Turned by a hand knob, this part shifts an edge sensor by 1 mm a turn and must hold its setting unaided. Measured back from the front support plate's inner face, the rear plate begins at 222 mm; both have 6 mm bushes, and a flange and washer take 2 mm of the length at each end; the sensor's nut, with 16 mm of M8 × 1 thread, works between 36 and 154 mm and is screwed on from the front end; in front, the plate and a bush flange take 13 mm, the knob starts 0.5 mm further on with a 6 mm bore 22 mm deep, and its M4 set screw bears 31.5 mm ahead of the datum. Between plate and knob, a spring round the journal pushes the knob forward with 50 N. Drag on the nut is about 35 N, the air is dusty, and 400 are made a year.

M8 × 1 gives the 1 mm a turn and locks itself: its lead angle is about 2.5°, far below the friction angle of steel on brass.

I turn it from 8 mm bright bar in stainless 303, which cuts cleanly and won't rust in an open track. The 8 mm part is 217.6 mm long, 0.4 mm less than the room between the washers, so it never jams; the knob's spring, with 50 N against 35 N of drag, holds the front shoulder on its washer and takes up that play. Thread covers its first 156 mm: the nut has to run on from the front, and nothing behind its last position needs any.

Both journals are 5.96 mm. The rear one is 9 mm long; the front one is 37 mm and reaches 21.5 mm into the knob. A flat there, 5 mm long, takes the set screw, and a 1.5 mm lip in front of it keeps the knob from pulling off. A centre in the front end steadies the bar for threading. It is a 60° cone, 3.35 mm wide at the mouth, with a 1.6 mm pilot hole that ends 3.5 mm deep: in a 90° cone with no pilot hole, a 60° lathe centre would stand on its tip. The pilot hole leaves 1.5 mm of steel under the flat.

The model, in FreeCAD:

```python
"""Sensor spindle. Z = 0 is its front shoulder, 2 mm behind the front plate's inner face; +Z points forward, to the knob."""

import FreeCAD as App
import Part
from FreeCAD import Vector

LEAD_IN = 0.5
SLIP = 0.04
THRUST_T = 1
TRACK_L = 222
SPINDLE_D = 8
CENTRE_HOLE, CENTRE_PILOT, CENTRE_DEPTH = 3.35, 1.6, 3.5  # mouth, pilot hole and depth of a 60° centre
JOURNAL_D, FRONT_JOURNAL, REAR_JOURNAL, SPINDLE_FLOAT = 6, 37, 9, 0.4
FLAT_AT, FLAT_L, FLAT_LIP = 2.3, 5, 1.5  # the knob's set screw sits on a flat, behind a lip
BUSH_FLANGE_T = 1
SPINDLE_INSET = BUSH_FLANGE_T + THRUST_T  # a steel washer keeps each shoulder off its bush
SPINDLE_L = TRACK_L - 2 * SPINDLE_INSET - SPINDLE_FLOAT

spindle = Part.makeCylinder((JOURNAL_D - SLIP) / 2, FRONT_JOURNAL + SPINDLE_L + REAR_JOURNAL,
                            Vector(0, 0, -SPINDLE_L - REAR_JOURNAL))
spindle = spindle.makeChamfer(LEAD_IN, [e for e in spindle.Edges if isinstance(e.Curve, Part.Circle)])
spindle = spindle.fuse(Part.makeCylinder(SPINDLE_D / 2, SPINDLE_L, Vector(0, 0, -SPINDLE_L)))  # M8 x 1
spindle = spindle.removeSplitter()

cone_h = CENTRE_HOLE / 2 * 3 ** 0.5
spindle = spindle.cut(Part.makeCone(0, CENTRE_HOLE / 2, cone_h, Vector(0, 0, FRONT_JOURNAL - cone_h)))  # 60°, its tip lost in the pilot hole
spindle = spindle.cut(Part.makeCylinder(CENTRE_PILOT / 2, CENTRE_DEPTH, Vector(0, 0, FRONT_JOURNAL - CENTRE_DEPTH)))

# flat for the knob's set screw
spindle = spindle.cut(Part.makeBox(JOURNAL_D, JOURNAL_D, FLAT_L,
                                   Vector(-JOURNAL_D / 2, -FLAT_AT - JOURNAL_D, FRONT_JOURNAL - FLAT_LIP - FLAT_L)))

result = spindle
Part.show(result)
```
